- Carries the gearmotor of a roller conveyor on the side of its stand. 60 a year.
- Datum: the stand's vertical mounting face, y = 0, and the motor's feet, z = 0.
- The stand has four M10 threads, 116 mm apart across and 100 mm apart in height, centred at z = −120.
- The gearmotor weighs 12 kg. Its feet take M8 bolts at 130 mm across by 70 mm out, centred 82 mm out from the stand.
- Its belt wheel turns 180 mm out and 90 mm above the feet. The belt leaves mostly sideways, 30° upward, and pulls up to 1.1 kN.
- The belt is endless, so the motor must shift at least 12 mm sideways to tension it.
- A separate rib may be welded in underneath.

Two faces at right angles are needed, one for the stand and one for the feet, so a single bent plate does it. S235, 8 mm thick and 200 mm wide, is laser-cut with all its holes and bent once at a 12 mm inside radius. At 60 a year that beats welding and then squaring two plates.

The shelf reaches 160 mm out, enough for the gearmotor's whole foot. The back drops 200 mm, which places the lower pair of M10 screws 30 mm above its edge. Their spread of 116 × 100 mm resists the sideways belt pull, which acts 180 mm out and tries to swing the shelf round: 1.1 kN × cos 30° × 0.18 m = 170 N m.

The motor's four holes are slots, 9 mm wide with 16 mm of travel, running across. That is close to the belt's own direction, so sliding the motor tightens it directly.

CAD program (OpenSCAD, mm):

```openscad
// Motor shelf. y = 0 lies on the stand's pad, z = 0 is the shelf's top.

$fn = 96;
eps = 0.01;

CLEAR_8 = 9;
CLEAR_10 = 11;
GEAR_FEET = [130, 70];  // bolt pattern
ROLLER_COUNT = 20;
ROLLER_PITCH = 165;
ROLLER_YS = [for (k = [0 : ROLLER_COUNT - 1]) (k - (ROLLER_COUNT - 1) / 2) * ROLLER_PITCH];
STAND_YS = [ROLLER_YS[3], ROLLER_YS[ROLLER_COUNT - 4]];
STAND_TIE = [152, 200, 3, 6];  // tube: width, height, wall, corner
STAND_TIE_Z = 270;
FEED_Y = STAND_YS[0] - 170;
SHELF_Z = 390;
SHELF_W = 200;
SHELF_T = 8;
SHELF_R = 12;  // inside of the bend
SHELF_REACH = 160;
SHELF_PAD = [180, 150, 12];  // tapped, since the tie's wall is too thin for threads: width, height, thickness
SHELF_BOLTS = [116, 100];
SHELF_Y = STAND_YS[0] - STAND_TIE[0] / 2 - SHELF_PAD[2];
SHELF_DROP = 200;
SHELF_PLAY = 16;  // travel to tension the belt
BOTH = [-1, 1];


// The four corners of a centred hole pattern.
module grid(size) {
    for (i = BOTH, j = BOTH)
        translate([i * size[0] / 2, j * size[1] / 2])
            children();
}

// A rectangle that ends at the origin, with that corner rounded.
module rounded_corner(w, h, r) {
    hull() {
        translate([-w, -h]) square([w - r, h]);
        translate([-w, -h]) square([w, h - r]);
        translate([-r, -r]) circle(r);
    }
}

// The section of the bent sheet.
module folded(reach, drop, t, r) {
    difference() {
        rounded_corner(reach, drop, r + t);
        translate([-t, -t]) rounded_corner(reach, drop, r);
    }
}

module slot(travel, d) {
    hull()
        for (i = BOTH)
            translate([i * travel / 2, 0]) circle(d = d);
}


difference() {
    rotate([90, 0, 90])
        linear_extrude(SHELF_W, center = true)
            folded(SHELF_REACH, SHELF_DROP, SHELF_T, SHELF_R);

    // slots to tension the belt
    translate([0, FEED_Y - SHELF_Y, -SHELF_T - eps])
        linear_extrude(SHELF_T + 2 * eps)
            grid(GEAR_FEET)
                slot(SHELF_PLAY, CLEAR_8);

    translate([0, eps, STAND_TIE_Z - SHELF_Z])
        rotate([90, 0, 0])
            grid(SHELF_BOLTS)
                cylinder(d = CLEAR_10, h = SHELF_T + 2 * eps);
}
```
